At the end of a 20 kg robot arm, a force sensor must be given a standard tool face to ISO 9409-1-80-6-M8: six M8 threads on an 80 mm circle, an 8 mm dowel hole on the same circle and a 50 mm centring recess. From the sensor's face, which is 92 mm across, a pilot of 21.95 mm stands up 3 mm, and six M5 threads, 10 mm deep, lie on a 38 mm circle; the tool face may be up to 20 mm away. The last joint can apply 130 N m in twist or tilt when it stops on its brake, the work is indoors, and 60 are needed a year.

Everything here lies round one axis, so the flange is turned from 6061-T6 in two set-ups, gets its holes on the mill and is anodised.

The standard recess also solves the fastening. The sensor's screws go in through it, with their heads in 9.5 mm counterbores below its floor, so the tool can lie flat. With a total height of 16 mm and a recess 6 mm deep, 10 mm remains, and 5 mm of that is under the heads. An M5 × 12 then has 7 mm of thread in the sensor.

Tilt gives 4 × 130 / (6 × 0.038) = 2.3 kN on the worst screw. Twist is held by friction: six screws of class 12.9 at about 10 kN each (class 8.8 reaches only 7 kN, and would slip at 120 N m), a friction of 0.15 and a radius of 19 mm give 171 N m against 130.

The outside widens from the sensor's 92 mm to 100 mm, which leaves metal outside the M8 threads. These run through the full 16 mm. A 22 mm bore fits the pilot.

CAD program (build123d, mm):

```python
"""Tool flange."""

from math import cos, hypot, radians, sin
from types import SimpleNamespace as Sizes
from build123d import *

WRIST_SPAN, TOOL_REACH = 159, 154
LEAD, REAM_ROOM = 0.5, 0.6  # lead-in chamfer; drilled depth under a reamed hole
PITCH = {3: 0.5, 4: 0.7, 5: 0.8, 6: 1, 8: 1.25, 10: 1.5, 12: 1.75, 16: 2}
CLEAR = {3: 3.4, 4: 4.5, 5: 5.5, 6: 6.6, 8: 9, 10: 11}
PILOT = 3
BRAKE_POST = 5
BOARD_T = 1.6
BOARD_POST = 6
SEAL_SPIGOT = 3
SEAL_PIN, SEAL_PIN_IN = (3, 12), 2.5  # a dowel in the reducer's flange keeps the seal ring from turning: its size, and how far it enters the ring
RING_T = 3.5
RING_NOSE = 1
RING_GAP = 1


def joint_size(**given):
    """One size of joint, with the stations along its axis (distances behind the seat, except mouth, mate, pin_foot and tube_top)."""
    s = Sizes(**given)
    s.r = s.od / 2
    s.mate = s.out_z + s.rim_t  # where the output flange meets the next link
    s.mouth = s.out_z - 0.5 - s.seal_t
    s.neck_d = s.rim_d - 2 * s.vee
    s.mouth_r = s.flange_d / 2 + 0.5
    s.mouth_cord = s.flange_d + 4
    s.pin_foot = s.mouth - SEAL_SPIGOT + SEAL_PIN_IN - SEAL_PIN[1]
    s.stack_0 = s.depth + s.winding + 2
    s.stack_1 = s.stack_0 + s.stack
    s.bearing_0 = s.stack_1 + s.winding + 2
    s.rear = s.bearing_0 + s.bearing_w + 2
    s.brake_back = s.rear + s.brake_t
    s.reader = s.brake_back + BRAKE_POST
    s.board = s.reader + BOARD_T + BOARD_POST
    s.rings = s.reader - RING_GAP
    s.tail_1 = s.rings - RING_T - RING_NOSE  # the cable tube's bearing
    s.tail_0 = s.tail_1 - s.tail_w
    s.tube_top = s.mate + PILOT + s.nut_h + 1
    return s


SMALL = joint_size(
    name="Small", od=100, wall=4, slant=23, lid_h=16, seal_t=4,
    rim_d=78, rim_t=8, vee=3, land=2, port_d=56, dowel=4, dowel_r=32, clamp_m=4, clamp_l=16, clamp_seat=7, clamp_r=43.5,  # coupling
    flange_d=90, flange_t=8, pcd=84, m=3, screw_l=16, body_d=74, depth=25.5, bore=21, hollow_d=26,  # reducer, size 20
    out_z=19, out_d=62, out_pcd=46, out_n=8, out_m=4, out_l=12, in_z=31.5, in_d=34, in_pcd=27.5, in_m=3,
    stator_d=70, stack=18, winding=5, gap_d=51, rotor_d=40, shaft_bore=34, wire=2.2, notch=8,  # motor
    bearing_d=40, bearing_od=52, bearing_w=7, can_t=2.5, can_d=78, can_rear_d=77, seat_h=12,
    brake_d=75, brake_t=10, brake_l=16, post_r=34, lead_r=31, board_d=76, board_hole=20,
    tube_d=18, tube_wall=3.5, journal=15, tail=6202, tail_od=35, tail_w=11, nut="KM2", nut_d=25, nut_h=5, nut_pitch=1, cord_d=71)
WRIST_PORT = 63
WRIST_HOUSING = Sizes(s=SMALL, back=WRIST_SPAN - WRIST_PORT - SMALL.mate, reach=WRIST_PORT, socket_d=None)
TOOL_BODY_D, ADAPTER_H, SENSOR_H, SENSOR_PCD, SENSOR_SCREWS = 92, 18, 24, 38, 6
TOOL_FLANGE_H = TOOL_REACH - WRIST_HOUSING.back - SMALL.mate - ADAPTER_H - SENSOR_H
TOOL_D, TOOL_PCD, TOOL_RECESS, TOOL_RECESS_H, TOOL_BOLTS = 100, 80, 50, 6, 6  # ISO 9409-1-80-6-M8
SENSOR_PILOT_D = 22
CUT = Mode.SUBTRACT


def circle_points(r, count, start=0):
    return [(r * cos(radians(start + 360 * k / count)), r * sin(radians(start + 360 * k / count))) for k in range(count)]


def chamfered(points):
    """An outline in which each corner (a, b, chamfer) is replaced by the two ends of its chamfer."""
    out = []
    for k, p in enumerate(points):
        for q in (points[k - 1], points[(k + 1) % len(points)]) if len(p) == 3 else ():
            f = p[2] / hypot(q[0] - p[0], q[1] - p[1])
            out.append((p[0] + (q[0] - p[0]) * f, p[1] + (q[1] - p[1]) * f))
        if len(p) == 2:
            out.append(p)
    return out


def revolved(profile):
    """A profile of (radius, z) or (radius, z, chamfer), revolved about z."""
    with BuildPart() as body:
        with BuildSketch(Plane.XZ):
            Polygon(*chamfered(profile), align=None)
        revolve(axis=Axis.Z)
    return body.part


def on_top(points, z):
    return [Pos(x, y, z) for x, y in points]


def drilled(places, d, depth, counterbore=None, countersink=0, ream=False, through=True):
    """A group of holes; each place's z points out of its hole. counterbore: (diameter, depth)."""
    return Sizes(places=places, d=d, depth=depth, counterbore=counterbore, countersink=countersink, ream=ream, through=through, pitch=0)


def tapped(places, m, depth, through=False, pitch=None, countersink=0):
    """A group of threads. A blind one is drilled two pitches deeper."""
    return Sizes(places=places, d=m, depth=depth, counterbore=None, countersink=countersink, ream=False, through=through, pitch=pitch or PITCH[m])


def hole_cutters(groups):
    """The solids that groups of holes take away."""
    cutters = []
    for g in groups:
        r = g.d / 2
        mouth = [(r, 0)]
        if g.counterbore:
            mouth = [(g.counterbore[0] / 2, 0), (g.counterbore[0] / 2, -g.counterbore[1]), (r, -g.counterbore[1])]
        if g.countersink:
            wide, sunk = g.counterbore or (0, 0)  # a sunken countersink lies in the cone that the wider drill leaves
            mouth = [(wide / 2, 0), (wide / 2, 0.3 * (wide - g.countersink) - sunk)] * bool(wide) + [(g.countersink / 2, -sunk), (r, r - g.countersink / 2 - sunk)]
        floor = [(0, -g.depth)]
        if not g.through:
            core, deep = (r - g.pitch / 2, g.depth + 2 * g.pitch) if g.pitch else (r - 0.04, g.depth + REAM_ROOM)
            floor = [(core, -g.depth), (core, -deep), (0, -deep - 0.6 * core)]
        cutter = revolved([(0, 0), *mouth, (r, -g.depth), *floor])
        cutters += [place * cutter for place in g.places]
    return cutters


SENSOR_POINTS = circle_points(SENSOR_PCD / 2, SENSOR_SCREWS)
TOOL_POINTS = circle_points(TOOL_PCD / 2, TOOL_BOLTS, 30)


def tool_flange_profile():
    floor = TOOL_FLANGE_H - TOOL_RECESS_H
    return [(SENSOR_PILOT_D / 2, 0, LEAD), (TOOL_BODY_D / 2, 0, LEAD), (TOOL_BODY_D / 2, 5), (TOOL_D / 2, 9), (TOOL_D / 2, TOOL_FLANGE_H, LEAD),
            (TOOL_RECESS / 2, TOOL_FLANGE_H, LEAD), (TOOL_RECESS / 2, floor), (SENSOR_PILOT_D / 2, floor)]


def tool_flange_holes():
    floor = TOOL_FLANGE_H - TOOL_RECESS_H
    return [tapped(on_top(TOOL_POINTS, TOOL_FLANGE_H), 8, TOOL_FLANGE_H, through=True),
            drilled(on_top([(TOOL_PCD / 2, 0)], TOOL_FLANGE_H), 8, 9, ream=True, through=False),
            drilled(on_top(SENSOR_POINTS, floor), CLEAR[5], floor, counterbore=(9.5, 5))]


profile = tool_flange_profile()
holes = tool_flange_holes()

with BuildPart() as piece:
    add(revolved(profile))
    if holes:
        add(hole_cutters(holes), mode=CUT)

result = piece.part
```
